- **Job:** insulate one end of a motor's stator and support the coils where they turn round the teeth
- **Teeth:** twelve, 15.5 mm wide, 30° apart; stator bore 104 mm
- **Slots:** from 55 to 75.2 mm off the axis, with 4 mm mouths through which the winding needle travels
- **Slot insulation:** 0.3 mm thick, standing 2.9 mm out of the stack; it must be overlapped
- **Coils:** 36 turns of 1.6 mm wire on each tooth, in four layers; the end turns reach 20.2 mm from the stack
- **Room:** inside the housing's corner posts, which stand on a 156 mm circle at the stack and narrow to 155 mm away from it; outside the 104 mm bore, 24 mm high
- **At the rear:** a flat ring-shaped circuit board, 153 mm outside and 69 mm inside, rests on it
- **Conditions:** wire tension during winding, then 155 °C and varnish
- **Quantity:** 40,000 a year

Heat and winding tension choose the material: PPS with 40 % glass stays stiff at class F temperature, and it moulds in thin walls.

Each tooth end gets a round nose of 7.65 mm radius. The wire turns over it in a half circle instead of bending at the tooth's corners. The noses are hollow, with walls of about 1.8 mm, so they cool evenly in the mould.

Two guard rings, 106.2 mm inside and 154.6 mm outside, keep the end turns off rotor and housing. They are 21 mm high, which clears the 20.2 mm coils and gives the board a level seat. A draft of 0.75° releases them.

Sockets 3 mm deep take the ends of the slot insulation, with 0.1 mm of play. Along the teeth they are open at the top, so they lengthen the path from wire to steel but don't close it: it runs over the insulation's edge and 2.9 mm down behind it. The inner guard is cut open at every slot mouth, so that the needle can pass.

The part in FreeCAD (millimetres):

```python
"""Coil former."""

import math

import FreeCAD as App
import Part
from FreeCAD import Vector

STATOR_BORE = 104
TEETH = 12
TOOTH_W = 15.5
SLOT_LIP, SLOT_BACK = 55, 75.2  # both are flat; from the axis
SLOT_MOUTH = 4
SLOT_R = 0.9
LINER_LAP = 3  # depth of the sockets for the liners' ends, which stand 0.1 less out of the stack
LINING = 0.35  # from the iron to the wire
FORMER_PLAY = 0.1  # round each liner
FORMER_WALL = 1.8  # at the stack's face
FORMER_DRAFT = 0.75
FORMER_GUARD, GUARD_D = 21, 154.6
FIRST_TOOTH = 120  # degrees


def tan(degrees):
    return math.tan(math.radians(degrees))


def half_section(points):
    """A closed outline of (radius, z), to revolve about the axis."""
    corners = [Vector(r, 0, z) for r, z in points]
    return Part.Face(Part.makePolygon(corners + corners[:1]))


SLOT_ANGLES = [FIRST_TOOTH + (k + 0.5) * 360 / TEETH for k in range(TEETH)]
TOOTH_ANGLES = [FIRST_TOOTH + k * 360 / TEETH for k in range(TEETH)]


def around(shape, angles):
    """Copies of a shape, turned about the axis."""
    return [shape.rotated(Vector(0, 0, 0), Vector(0, 0, 1), angle) for angle in angles]


def slot_flank(inset=0):
    """The two corners at one side of a winding slot, which lies on the x axis between teeth with parallel flanks."""
    half_tooth = (TOOTH_W / 2 + inset) / math.cos(math.pi / TEETH)
    return [(x, x * tan(180 / TEETH) - half_tooth) for x in (SLOT_LIP + inset, SLOT_BACK - inset)]


def slot_prism(height, inset=0):
    flank = slot_flank(inset)
    corners = [Vector(x, -y, 0) for x, y in flank] + [Vector(x, y, 0) for x, y in flank[::-1]]
    slot = Part.Face(Part.makePolygon(corners + corners[:1])).extrude(Vector(0, 0, height))
    upright = [e for e in slot.Edges if e.BoundBox.ZLength > height / 2]
    return slot.makeFillet(SLOT_R - inset, upright)


def slot_mouth(z, grow=0):
    x, y = SLOT_MOUTH + grow, SLOT_MOUTH / 2 + grow
    corners = [
        Vector(SLOT_LIP - x, -y, z),
        Vector(SLOT_LIP + x, -y, z),
        Vector(SLOT_LIP + x, y, z),
        Vector(SLOT_LIP - x, y, z),
    ]
    return Part.makePolygon(corners + corners[:1])


NOSE_R = TOOTH_W / 2 - FORMER_PLAY
NOSE_Z = LINER_LAP + LINING + FORMER_PLAY  # of its centre: the first layer lies on its crown


def tooth_noses(radius, r_from, r_to):
    """An arch over the end of each tooth."""
    foot_a, foot_b = Vector(r_from, -radius, 0), Vector(r_from, radius, 0)
    spring_a, spring_b = Vector(r_from, -radius, NOSE_Z), Vector(r_from, radius, NOSE_Z)
    crown = Vector(r_from, 0, NOSE_Z + radius)
    outline = Part.Wire([
        Part.LineSegment(foot_a, foot_b).toShape(),
        Part.LineSegment(foot_b, spring_b).toShape(),
        Part.Arc(spring_b, crown, spring_a).toShape(),
        Part.LineSegment(spring_a, foot_a).toShape(),
    ])
    nose = Part.Face(outline).extrude(Vector(r_to - r_from, 0, 0))
    return Part.makeCompound(around(nose, TOOTH_ANGLES))


def ring(r_from, r_to, height, degrees=0):
    lean = height * tan(degrees)
    section = half_section([(r_from, 0), (r_to, 0), (r_to - lean, height), (r_from + lean, height)])
    return section.revolve(Vector(0, 0, 0), Vector(0, 0, 1), 360)


def former_hollows():
    """The room under each nose, and the sockets of the liners' ends."""
    rooms = tooth_noses(NOSE_R - FORMER_WALL, STATOR_BORE / 2, GUARD_D / 2)
    rooms = rooms.common(ring(SLOT_LIP + LINING, GUARD_D / 2 - FORMER_WALL - LINING, NOSE_Z + NOSE_R, 2))
    sockets = around(slot_prism(LINER_LAP, -FORMER_PLAY), SLOT_ANGLES)
    return Part.makeCompound(rooms.Solids + sockets)


def make_coil_former():
    """Caps the ends of the teeth, stands behind those of the liners, and carries the end turns between two guard rings."""
    inner, outer = SLOT_LIP - FORMER_PLAY - FORMER_WALL, GUARD_D / 2
    needle_way = Part.makeLoft(
        [slot_mouth(0), slot_mouth(FORMER_GUARD, FORMER_GUARD * tan(FORMER_DRAFT))], True, True
    )
    former = tooth_noses(NOSE_R, STATOR_BORE / 2, outer)
    former = former.common(ring(inner + FORMER_WALL / 2, outer - FORMER_WALL / 2, FORMER_GUARD))
    former = former.fuse([
        ring(inner, inner + FORMER_WALL, FORMER_GUARD, FORMER_DRAFT),
        ring(outer - FORMER_WALL, outer, FORMER_GUARD, FORMER_DRAFT),
    ]).removeSplitter()
    former = former.cut(Part.makeCompound(around(needle_way, SLOT_ANGLES)))
    former = former.cut(former_hollows())
    return former.removeSplitter()


result = make_coil_former()
Part.show(result)
```
